This is the armrest on one side of a folding chair, with the upright that carries its front end. The upright turns on a 6 mm front-to-back rivet, with a washer hollowed for an 18 mm round. A buffer on the leg stops it 42 mm above the rivet. From the rivet, the armrest's centreline is 176 mm up, and it runs level to an upright 18 mm post whose centre is 431.2 mm behind. The armrest has to pass under a table 207 mm above the rivet. A user standing up pushes down with 550 N. The lower end takes a cap with a 5 mm stem. Arm and post are chrome-plated together after joining, so the inside must drain. The need is 3,000 a year.

One bent tube can be both upright and armrest, with no joint under the user's hand. Taken as a simple beam, 550 N in the middle gives 550 × 431 / 4 = 59 Nm. Steel tube E355, 18 × 1.5 mm, has a section modulus of 296 mm³ and sees 200 MPa against 355. A 2 mm wall would add about 0.18 kg per metre that this load doesn't need.

The single 90° bend has a 50 mm radius. The armrest's top is 185 mm above the rivet, 22 mm below the table.

The rear end is notched at 9 mm radius to fit round the post, 5 mm deep, with blunt ears for welding. A 3 mm hole underneath, 30 mm from the post's centre, vents the closed end and drains it. Below the centre of the 6.2 mm rivet hole, 9 mm of tube leaves room for the cap's stem.

CAD program (CadQuery, mm):

```python
"""Long arm. Origin on the front hinge; the rear end is notched for the post."""

import cadquery as cq

TUBE_D = 18
TUBE_R = TUBE_D / 2
THIN_WALL = 1.5  # arms
ARM_NOTCH = 5
VENT_D, VENT_INSET = 3, 30  # drain under the arm, for welding and plating
RIVET_HOLE_D = 6.2
WASHER_T = 1
SPRING_GAP = 1.6  # room on the rivet for two disc springs, beside the washer
ARM_GAP = WASHER_T + SPRING_GAP
OUTER_X = 213
HINGE_Z = 443
ARM_Z = 619
HINGE_TAIL = 9  # tube below the rivet, with room for a cap's stem
ARM_BEND_R = 50
ARM_RISE = ARM_Z - HINGE_Z


def bent_tube(corners, radius, wall):
    """A tube that starts upright and bends back, with a rivet hole along x through the origin."""
    start, bend, end = corners
    centre = (
        cq.Workplane("XZ")
        .moveTo(*start)
        .lineTo(bend[0], bend[1] - radius)
        .tangentArcPoint((bend[0] - radius, bend[1]), relative=False)
        .lineTo(*end)
    )
    rivet_hole = cq.Workplane("YZ").circle(RIVET_HOLE_D / 2).extrude(TUBE_D, both=True)
    return (
        cq.Workplane("XY", origin=(start[0], 0, start[1]))
        .circle(TUBE_R)
        .circle(TUBE_R - wall)
        .sweep(centre)
        .cut(rivet_hole)
    )


def arm_span(leg_x):
    """From the front upright to the post, centre to centre: each stands ARM_GAP beyond its leg, whose centre is leg_x from the chair's middle."""
    return 2 * (leg_x + ARM_GAP)


def arm_corners(leg_x):
    return [(0, -HINGE_TAIL), (0, ARM_RISE), (TUBE_R - ARM_NOTCH - arm_span(leg_x), ARM_RISE)]


leg_x = OUTER_X

post = (
    cq.Workplane("XY", origin=(-arm_span(leg_x), 0, ARM_RISE))
    .circle(TUBE_R)
    .extrude(TUBE_D, both=True)
)
vent = (
    cq.Workplane("XY", origin=(VENT_INSET - arm_span(leg_x), 0, ARM_RISE))
    .circle(VENT_D / 2)
    .extrude(-TUBE_D)
)

result = bent_tube(arm_corners(leg_x), ARM_BEND_R, THIN_WALL).cut(post).cut(vent)
```
